Between a steel locking disc and a bowed spring washer, on the spindle of a toy safe's dial, there is a gap to fill.

Datum: the disc's front face. The washer's crown lies 3.75 mm in front of it, a ridge running across the full 24 mm width of the washer, pushing back with about 20 N. The spindle is 6 mm thick. Disc and spindle turn together; the washer stands still, so sliding should happen at its crown, smoothly and without grease. Fixed tabs come within 14.3 mm of the axis near the washer.

It is used indoors and turned by hand. We need 200,000 a year, as cheaply as possible.

Sliding on steel without grease is what acetal is good at, so this is a small moulding in that material.

It is 3.75 mm high, to fill the gap exactly and leave the washer at its working height. At 25 mm across it supports the whole 24 mm crown, yet stays clear of the tabs. The 6.4 mm hole runs freely on the spindle, and friction carries the part round with the disc.

A solid ring this thick would cool slowly and sink, which would spoil the sliding face. I core it out from the disc's side, leaving a 1.5 mm plate under the crown, a 1.5 mm outer wall and a 1.5 mm hub. The wall and hub stand on the disc and carry the 20 N. The face toward the washer stays whole and flat.

Sides taper by 1 degree for release, and the edges at the bottom of the groove are rounded by 0.5 mm. A plain two-plate mould is enough.

The part in FreeCAD (millimetres):

```python
"""Spacer. Cored out from the side that lies on the disc."""

import math

import FreeCAD as App
import Part
from FreeCAD import Vector

DOOR_T = 0.91
FLANGE = 4
BRACKET_T = 0.76
SPINDLE_D = 6
SPINDLE_PLAY = 0.4
BOW_T = 0.3
BOW_RISE = 0.6
SPACER_D, SPACER_WALL, SPACER_DRAFT = 25, 1.5, 1  # as wide as the washer's crown
BOLT_PLAY = 0.8  # between the locking disc and the fixed catch in front of it, which holds the door shut
BOLT_Y = FLANGE + BRACKET_T + BOLT_PLAY

height = BOLT_Y - DOOR_T - BOW_T - BOW_RISE
bore_r = (SPINDLE_D + SPINDLE_PLAY) / 2
hub_r = bore_r + SPACER_WALL
core_r = SPACER_D / 2 - SPACER_WALL
core_height = height - SPACER_WALL
slope = math.tan(math.radians(SPACER_DRAFT))

bore = Part.makeCone(bore_r, bore_r + height * slope, height)
hub = Part.makeCone(hub_r, hub_r + core_height * slope, core_height)
core = Part.makeCone(core_r, core_r - core_height * slope, core_height).cut(hub)
spacer = Part.makeCone(SPACER_D / 2, SPACER_D / 2 - height * slope, height)
spacer = spacer.cut(bore).cut(core)

# both edges of the core's floor
floor_edges = [
    e for e in spacer.Edges if all(abs(v.Z - core_height) < 1e-5 for v in e.Vertexes)
]
spacer = spacer.makeFillet(SPACER_WALL / 3, floor_edges)

result = spacer
Part.show(result)
```
